A square column passes through a steel deck with about 6 mm of space on each side, and its exact place is only known once it stands. One of these parts on each side bridges that space from below and holds the column still; at the corners the space may stay open. The datum is the middle of the column's face, which is 163 mm wide with 8 mm corner radii and made of painted aluminium. The deck above has two M8 threads, 40 mm to either side and 25 mm out from the face. The column may stand 4 mm nearer or farther than drawn. It pushes against the part with up to 2 kN, square to its face. With four in each machine, 2,000 a year are needed.

The clamp has to reach a face whose position varies by 4 mm, then stay there under 2 kN. Shims would have to be measured for each machine. A plate with slots is simply pushed against the column and screwed tight.

It is laser cut from S235, 7.94 mm thick, then tumbled and zinc plated. The slots are 9 × 17 mm, so an M8 screw lets the plate move 4.5 mm each way. The push runs along the slots, so friction must hold it. With a coefficient of 0.15, each of the two screws needs 2,000 / (2 × 0.15) = 6.7 kN of tension, which is easy for M8.

The plate is 120 mm wide and so stays on the flat of the face, clear of its rounded corners. The edge then presses with about 2,000 / (114 × 7.94) = 2.2 MPa, which is mild for painted aluminium. Its depth is 45 mm.

The model, in FreeCAD:

```python
"""Deck jaw."""

import FreeCAD as App
import Part
from FreeCAD import Vector

CLEARANCE = {2.5: 2.9, 3: 3.4, 4: 4.5, 5: 5.5, 6: 6.6, 8: 9, 10: 11, 12: 13.5, 16: 17.5}
DECK_T = 7.94
JAW, JAW_SLOT, JAW_SCREWS = (120, 45), 17, (40, 25)  # four jaws under the deck are pushed against the column and screwed tight


def plate(x, y, width, length, thickness, rad):
    """A plate from its low corner, with its upright edges rounded."""
    piece = Part.makeBox(width, length, thickness, Vector(x, y, 0))
    upright = [e for e in piece.Edges if e.BoundBox.ZLength > thickness / 2]
    return piece.makeFillet(rad, upright)


def slot(x, y, width, length):
    """Along y."""
    return plate(x - width / 2, y - length / 2, width, length, DECK_T, width / 2 - 0.3)


JAW_SPOTS = [(side * JAW_SCREWS[0], JAW_SCREWS[1]) for side in (-1, 1)]


def make_deck_jaw():
    jaw = plate(-JAW[0] / 2, 0, JAW[0], JAW[1], DECK_T, 3)
    return jaw.cut([slot(*p, CLEARANCE[8], JAW_SLOT) for p in JAW_SPOTS])


result = make_deck_jaw()
Part.show(result)
```
